We need one brake pad that serves two places on a hand-swung crane, four per crane, so 800 a year.

Three work at the elbow. Each sits in a 16.5 hole through a 15 plate, 3 above a flat steel ring that turns below. With its chamfers off, that ring is 13 wide. A cover closes the hole 18 above the ring. The fourth presses on the rim of a steel flange, 350 across and 20 thick; a bracket stands 18 away and gives no side support.

Each pad is pushed by an M10 set screw through disc springs and a washer, all 10 across. Washer and springs together are 9.6 high at the elbow and 5.9 at the flange. The force is 305 N at the elbow and 410 N at the flange.

Motion is slow and dry, indoors. The friction should be steady, near 0.3, and the steel must not be scored.

Phenolic laminate runs dry on steel at about the friction asked and wears before the steel does. The pad is round, so it is turned from rod.

The body is 16 across, a sliding fit in the 16.5 hole, and 17 high, which leaves 1 mm in both places. The rubbing foot is only 13 across, to match the ring's flat land; a full 16 would hang over its chamfers. Pressure is 305 / 133 mm² = 2.3 MPa at the elbow and 3.1 at the flange, there only once the flat foot has worn to the round rim, by 6.5² / 350 = 0.12 mm at its middle. Until then it touches along a line and presses harder there; after that wear its screw is set again. The foot is 2 mm high and may wear away.

A socket 10.3 wide and 12 deep holds washer and springs. At the flange the screw also enters it by about 6 mm, and that guides the pad where no hole does. A 5 mm floor remains under the washer. The edges of the body are chamfered 0.5 so it enters its hole.

The part in FreeCAD (millimetres):

```python
"""Friction pad."""

import FreeCAD as App
import Part
from FreeCAD import Vector

FRICTION_PAD = (16, 17)
FRICTION_FOOT = (13, 2)
FRICTION_SOCKET = (10.3, 12)

(d, height), (foot, wear), (socket, depth) = FRICTION_PAD, FRICTION_FOOT, FRICTION_SOCKET

pad = Part.makeCylinder(d / 2, height - wear, Vector(0, 0, wear))
pad = pad.makeChamfer(0.5, [e for e in pad.Edges if isinstance(e.Curve, Part.Circle)])
pad = pad.fuse(Part.makeCylinder(foot / 2, wear))
pad = pad.cut(Part.makeCylinder(socket / 2, depth, Vector(0, 0, height - depth)))

result = pad.removeSplitter()
Part.show(result)
```
